A laser scanner has to hang level under a steel plate and look out through an opening above it. Datum: the scanner's vertical axis and the plate's underside.

The scanner's body is 56 mm square and 25 mm high and weighs 120 g. Its base must sit 21 mm below the datum face, held by M3 screws from below on a 43 mm square. Two cable sockets are in its rear side. The plate has M4 threads at x = ±46, y = ±18. For service, a screwdriver comes straight up from below through an opening of 104 x 52 mm centred on the axis. A circuit board, taken out for that service, lies about 49 mm below the datum face. The load is only the scanner's weight and floor shocks. 200 a year, indoors.

With 120 g to carry, stiffness and access matter more than strength. A hat section in 2 mm DC01 does it with four parallel bends: a crown under the scanner, two legs, and two feet against the plate. It is laser-cut, bent and zinc plated, and needs no tool of its own.

The hat is 23 mm deep outside, which puts the crown's upper face at the required 21 mm. It is 72 mm across the legs, so the scanner has 6 mm on each side, clear of the bends. The section runs front to rear and is open at both ends, so cables plug in from behind with the scanner in place.

The feet reach out 16 mm and carry 4.5 mm holes on the plate's pattern. The screw heads span less than 100 mm, inside the service opening, and stand 6 mm clear of the legs.

The model, in FreeCAD:

```python
"""Lidar cradle, z up from the crown's underside, which lies 23 mm below the datum face; the scanner's axis is at x = y = 0."""

import math
import FreeCAD as App
import Part
from FreeCAD import Vector

SIDES = (1, -1)  # left, right
WALL = 3  # plastic lid that lies on the steel plate
CLEAR = {3: 3.4, 4: 4.5, 5: 5.5, 8: 8.4, 10: 10.5}  # clearance holes by thread
PLATE = 5
LIGHT = 2
BASE_ROWS = [(37, 178, -184, 173, 42, 10, 8), (97, 183, -187, 186, 42, 10, 8), (157, 186, -189, 191, 42, 10, 8)]
BASE_TOP = BASE_ROWS[-1][0]
LID_Z = BASE_TOP - WALL
CEILING = LID_Z - PLATE
LIDAR_Z = 128
LIDAR_HOLES = 43
CRADLE_WIDE, CRADLE_SPAN, CRADLE_FOOT, CRADLE_HOLES = 56, 72, 16, (92, 36)


def grid(size, centre=(0, 0)):
    """The four corners of a rectangle."""
    return [(centre[0] + a * size[0] / 2, centre[1] + b * size[1] / 2) for a in SIDES for b in SIDES]


def outline(*corners):
    """A face in the XZ plane through corners (u, v) or (u, v, radius)."""
    spots, ends, edges = [Vector(c[0], 0, c[1]) for c in corners], [], []
    for k, (p, corner) in enumerate(zip(spots, corners)):
        r = corner[2] if len(corner) > 2 else 0
        if not r:
            ends.append((p,))
            continue
        a, b = (spots[k - 1] - p).normalize(), (spots[(k + 1) % len(spots)] - p).normalize()
        half = a.getAngle(b) / 2
        ends.append((p + a * (r / math.tan(half)), p + (a + b).normalize() * (r / math.sin(half) - r), p + b * (r / math.tan(half))))
    for here, after in zip(ends, ends[1:] + ends[:1]):
        if len(here) == 3:
            edges.append(Part.Arc(*here).toShape())
        if (after[0] - here[-1]).Length > 1e-6:
            edges.append(Part.LineSegment(here[-1], after[0]).toShape())
    return Part.Face(Part.Wire(edges))


def symmetric(corners):
    return outline(*corners, *[(-c[0], *c[1:]) for c in reversed(corners)])


def hat(span, high, foot, t):
    """Section of a hat bracket: the crown's outer face at 0, the feet's outer faces at high."""
    w = span / 2
    return symmetric([(w, 0, 2 * t), (w, high - t, t), (w + foot, high - t), (w + foot, high), (w - t, high, 2 * t), (w - t, t, t)])


def drilled(points, d, z=0, depth=400):
    """Holes down from z, as a list of cutters."""
    return [Part.makeCylinder(d / 2, depth, Vector(p[0], p[1], z - depth)) for p in points]


high = CEILING - LIDAR_Z + LIGHT
section = hat(CRADLE_SPAN, high, CRADLE_FOOT, LIGHT)
part = section.translated(Vector(0, -CRADLE_WIDE / 2, 0)).extrude(Vector(0, CRADLE_WIDE, 0))
part = part.cut(drilled(grid([LIDAR_HOLES] * 2), CLEAR[3], LIGHT) + drilled(grid(CRADLE_HOLES), CLEAR[4], high, LIGHT))

result = part
Part.show(result)
```
